Front half of the housing in which two wheels throw 40 mm balls. Datum: the ball's path, z forward from the wheel axles.

- Rear half meets it at z = 0. Its 2.9 mm tapping screws come from behind at (28, 60.5), (47, 18) and the opposite points, each through a socket 6.7 across and 1.2 deep in its side of the joint.
- Wheels: 45 × 14, axles along x at y = ±41; each presses the ball with 12 N.
- Upper motor: 27.7 across, x = 11.5 to 54.3, on an upright plate 1.5 × 28 at x = 10 to 11.5 that ends at z = 24.5. Lower motor: the same, turned half round.
- On the joint: 16 mm plugs at x = −13, y = 41 and opposite, for the wheel screws; an 8 mm grommet at x = 37, y = 5.
- In front: an outlet ring 57 across, with a socket 49.65 across and 4 deep and a 1.6 mm hole, 1.8 deep, at (−18.8, 18.8) to clock it; and two 1 mm cover sheets.
- Stay within radius 90.
- 4,000 a year.

The motors lie on opposite sides, so two boxes set diagonally round a central barrel hold everything with the least bulk. The farthest corner reaches a radius of 88. ABS with 2 mm walls (the barrel's runs from 2.2 at the face to 1.6 at the joint) and a 2.5 mm face (1.9 under the cover sheets) is moulded in one straight pull; no slides are needed, because plug holes and grommet notch are half holes in the joint.

The bore is 44 mm at the face and opens to 44.5 at the joint with the draft, so a ball always has room. Slots in the barrel, 16.4 wide at the joint, let the tyres reach the ball with about 1 mm on each side.

Grooved ribs on the floor take the motor plates, and a curved cradle steadies each motor toward its far end. No screws go into the motors from this side.

Four bosses take the screws from behind, so the face shows none. They stand 1.2 past the joint and locate the rear half. A 49.5 mm spigot centres the ring, and shallow recesses take the cover sheets. The peg that clocks the ring stands 0.5 out over the face's rounded edge, so it starts at z = 26.5, inside the face: from z = 27 it would have a gap of up to 0.08 under it that would not leave the mould cleanly.

CAD program (CadQuery, mm):

```python
"""Head front shell."""

import math
import cadquery as cq

DRAFT = 1
FINE_DRAFT = 0.6  # ribs, bosses and bores
CORNER, ROOT = 0.5, 0.25  # inside radii as parts of the wall: between walls, and at ribs and bosses
BOSS_D = 6.5
PILOT_D = 2.3
SINK_PILOT = 1.2
BORE_D = 44
SHELL_WALL = 2
HEAD_HALF = 27  # half the depth
BOX_IN, BOX_OUT, BOX_LOW, BOX_TOP, BARREL_R, HEAD_DRAFT = 13, 57.5, 5, 70, 29, 1.5
FACE_WALL = 2.5
COVER_INSET = 3.5
COVER_SUNK = 0.6
RING_D, RING_H, RING_FACE, RING_SEAT = 57, 6, 2, 49.5
WHEEL_D, WHEEL_W, WHEEL_GAP = 45, 14, 37
WHEEL_OFF = (WHEEL_D + WHEEL_GAP) / 2
MOTOR_D = 27.7
MOTOR_X = 11.5
PLATE_T, PLATE_W, CRADLE_X = 1.5, 28, 38
HEAD_SCREWS = [(28, 60.5), (47, 18)]
PLUG_D, GROMMET_X = 16, 37
GROMMET_D = 8
HEAD_FLOOR = HEAD_HALF - FACE_WALL


def tan(angle):
    return math.tan(math.radians(angle))


def pins(places, z0, z1, d):
    """Round solids from z0 to z1, d across at z1 and wider at z0 by the fine draft."""
    length = abs(z1 - z0)
    cone = cq.Solid.makeCone(
        d / 2 + length * tan(FINE_DRAFT), d / 2, length, cq.Vector(0, 0, z0), cq.Vector(0, 0, z1 - z0)
    )
    return cq.Workplane().pushPoints(places).eachpoint(lambda loc: cone.moved(loc))


def pilots(places, mouth, floor, d=PILOT_D):
    """Cored holes for tapping screws, d across at the mouth."""
    return pins(places, mouth, floor, d - 2 * abs(floor - mouth) * tan(FINE_DRAFT))


TUBE_D = BORE_D + 2 * SHELL_WALL


def opposite(places):
    return [*places, *[(-x, -y) for x, y in places]]


def in_both(body):
    """A body and its copy half a turn round the barrel."""
    return body.union(body.rotate((0, 0, 0), (0, 0, 1), 180))


def head_box(inset=0):
    """The upper right box, which holds a wheel and its motor."""
    left, right, low, top = inset - BOX_IN, BOX_OUT - inset, BOX_LOW + inset, BOX_TOP - inset
    return (
        cq.Sketch()
        .polygon([(left, low), (right, low), (right, top), (left, top), (left, low)])
        .vertices(">X and <Y").fillet(14 - inset).reset()
        .vertices(">X and >Y").fillet(7 - inset).reset()
        .vertices("<X and >Y").fillet(6 - inset).reset()
    )


def head_body(inset=0):
    """Half the head's outer form, or the room inside it."""
    box = head_box(inset)
    edge = cq.Sketch().circle(BARREL_R - inset).face(box).face(box, angle=180).clean()
    return cq.Workplane().placeSketch(edge).extrude(HEAD_HALF - inset * FACE_WALL / SHELL_WALL, taper=HEAD_DRAFT)


def head_openings():
    """Half holes in the parting, for the two wheel plugs and the cable's grommet."""
    plug = cq.Workplane("YZ", origin=(-BOX_IN - 1, WHEEL_OFF, 0)).circle(PLUG_D / 2).extrude(4)
    grommet = cq.Workplane("XZ", origin=(GROMMET_X, BOX_LOW + 3, 0)).circle(GROMMET_D / 2).extrude(4)
    return in_both(plug).union(grommet)


def tyre_slots():
    """Where the tyres reach through the barrel to the ball."""
    near, far = 15, TUBE_D / 2 + 1
    middle = (near + far) / 2
    return (
        cq.Workplane()
        .pushPoints([(0, middle), (0, -middle)])
        .rect(WHEEL_W + 2.4, far - near)
        .extrude(17, taper=DRAFT)
    )


def head_shell():
    """What the two shells share, from the parting at z = 0 to the face."""
    floor, slot_x = HEAD_FLOOR, MOTOR_X - PLATE_T / 2
    holder = (
        cq.Workplane("back", origin=(slot_x, WHEEL_OFF, floor))
        .rect(4.6, PLATE_W + 3.4)
        .extrude(4, taper=FINE_DRAFT)
    )
    cradle = (
        cq.Workplane("back", origin=(CRADLE_X, WHEEL_OFF, floor))
        .rect(1.8, 24)
        .extrude(floor - 9, taper=FINE_DRAFT)
        .cut(cq.Workplane("YZ", origin=(CRADLE_X - 2, WHEEL_OFF, 0)).circle((MOTOR_D + 0.1) / 2).extrude(4))
    )
    slot = (
        cq.Workplane(origin=(slot_x, WHEEL_OFF, floor - 4))
        .rect(1.7, PLATE_W + 0.3)
        .extrude(4, taper=FINE_DRAFT)
    )
    at_floor = cq.selectors.BoxSelector((-99, -99, floor - 0.1), (99, 99, floor + 0.1))
    rib_roots = cq.selectors.BoxSelector(
        (8, 25, floor - 0.1), (40, 57, floor + 0.1)
    ) + cq.selectors.BoxSelector((-40, -57, floor - 0.1), (-8, -25, floor + 0.1))
    return (
        head_body()
        .faces(">Z").edges().fillet(1.5)
        .cut(head_body(SHELL_WALL))
        .union(pins([(0, 0)], floor, 0, TUBE_D - 0.2))
        .edges(at_floor).fillet(CORNER * SHELL_WALL)
        .union(in_both(holder))
        .union(in_both(cradle))
        .edges(rib_roots).fillet(ROOT * SHELL_WALL)
        .cut(in_both(slot))  # for the motor plates
        .cut(tyre_slots())
        .cut(head_openings())
    )


def cover_outline(grow=0):
    return (
        head_box(COVER_INSET - grow)
        .circle(RING_D / 2 + 0.6 - grow, mode="s")
        .vertices(cq.selectors.BoxSelector((-11, 7, -1), (30, 29, 1)))
        .fillet(0.8)
        .reset()
    )


spigot = HEAD_HALF + RING_H - RING_FACE
shell = head_shell().union(pins([(0, 0)], HEAD_HALF, spigot, RING_SEAT))
for end in (0, spigot):
    shell = shell.cut(pins([(0, 0)], end, HEAD_FLOOR, BORE_D))

# clocks the ring; starts below the face's rounded edge
ring_key = (
    cq.Workplane(origin=(0, 0, HEAD_HALF - 0.5))
    .polarArray((RING_D + RING_SEAT) / 4, 135, 360, 1)
    .circle(0.7)
    .extrude(2)
)
cover = cq.Workplane(origin=(0, 0, HEAD_HALF - COVER_SUNK)).placeSketch(cover_outline(0.2)).extrude(COVER_SUNK)

shell = (
    shell.union(ring_key)
    .cut(in_both(cover))
    .union(pins(opposite(HEAD_SCREWS), HEAD_FLOOR, -SINK_PILOT, BOSS_D))
)

# the rings in which the bosses meet the floor
boss_roots = [
    edge
    for edge in shell.edges("%CIRCLE").vals()
    if abs(edge.Center().z - HEAD_FLOOR) < 0.01 and edge.IsClosed() and BOSS_D / 2 < edge.radius() < BOSS_D
]
shell = (
    shell.newObject(boss_roots)
    .fillet(ROOT * SHELL_WALL)
    .cut(pilots(opposite(HEAD_SCREWS), -SINK_PILOT, 9))
    .cut(pins(opposite(HEAD_SCREWS), HEAD_HALF, 11, 3.2))
)

result = shell
```
